- Holds the camera with which a driverless carrier reads code labels on the floor.
- Datum: the vehicle's centre at floor level; y rearward, z up.
- The camera hangs with its top face at z = 115, centred on the datum. It is 48 mm square, weighs 220 g and has M4 threads at x = ±16.
- Support: the front face of a steel cross member at y = 58, whose top edge is at z = 110. It has M6 threads at x = ±42, z = 98.
- Two lift posts move up and down at x = ±72, y = 0. With their end washers they are 52 mm across.
- The picture must stay steady while driving over floor joints.
- 600 a year, indoors.

The camera hangs 58 mm in front of the only support, so the simplest piece is an angle: a flange against the cross member, and a shelf that reaches forward from it above the camera. One bend in 3 mm S235 makes it.

The flange is 104 mm wide to take both M6 screws. At that width the shelf would run into the posts' washers, whose inner edges are at x = 46. I therefore cut it back to 56 mm from y = 40 forward, which still covers the camera and leaves 18 mm on each side. The inner corners have a radius of 8 mm.

Stiffness is ample: 2.2 N at 55 mm on a section of 56 x 3 mm bends it by about 0.005 mm, so even several times that in a jolt will not blur a label. The holes are plain clearance holes, 4.5 and 6.6 mm. It is laser-cut, bent and zinc-plated.

The part in FreeCAD (millimetres):

```python
"""Camera bracket."""

import math
import FreeCAD as App
import Part
from FreeCAD import Vector

SIDES = (1, -1)
CLEARANCE = {3: 3.4, 4: 4.5, 5: 5.5, 6: 6.6, 8: 9, 10: 11, 12: 13.5, 16: 17.5}  # ISO 273, medium
CROSS_Y = 58
GUIDE_X = 72
CAMERA_TOP, CAMERA_SCREWS, CAMERA_FIX = 115, [(16, 0), (-16, 0)], [(42, 98), (-42, 98)]


def folded(x, y0, y1, z0, z1, thickness):
    """The section of a bent sheet at x: flat under z1, then down inside y1; the inside radius is 1.25 t."""
    bend = 1.25 * thickness
    outer = bend + thickness
    cy, cz = y1 - outer, z1 - outer

    def arc(radius):
        d = radius * math.sqrt(0.5)
        return Part.Arc(Vector(x, cy, cz + radius), Vector(x, cy + d, cz + d), Vector(x, cy + radius, cz)).toShape()

    def line(a, b):
        return Part.LineSegment(Vector(x, *a), Vector(x, *b)).toShape()

    return Part.Face(Part.Wire([
        line((y0, z1), (cy, z1)),
        arc(outer),
        line((y1, cz), (y1, z0)),
        line((y1, z0), (y1 - thickness, z0)),
        line((y1 - thickness, z0), (y1 - thickness, cz)),
        arc(bend),
        line((cy, z1 - thickness), (y0, z1 - thickness)),
        line((y0, z1 - thickness), (y0, z1)),
    ]))


half_width = CAMERA_FIX[0][0] + 10
part = folded(-half_width, -24, CROSS_Y, 88, CAMERA_TOP + 3, 3).extrude(Vector(2 * half_width, 0, 0))

cuts = []
for s in SIDES:  # room for the guide posts
    room = Part.makeBox(GUIDE_X - 28, 70, CAMERA_TOP + 3, Vector(min(s * 28, s * GUIDE_X), -30, 0))
    corner = Vector(s * 28, 40, (CAMERA_TOP + 3) / 2)
    cuts.append(room.makeFillet(8, [e for e in room.Edges if e.CenterOfMass.distanceToPoint(corner) < 0.01]))
for x, y in CAMERA_SCREWS:
    cuts.append(Part.makeCylinder(CLEARANCE[4] / 2, 5, Vector(x, y, CAMERA_TOP - 1)))
for x, z in CAMERA_FIX:
    cuts.append(Part.makeCylinder(CLEARANCE[6] / 2, 5, Vector(x, CROSS_Y + 1, z), Vector(0, -1, 0)))

for c in cuts:
    part = part.cut(c)

result = part.removeSplitter()
Part.show(result)
```
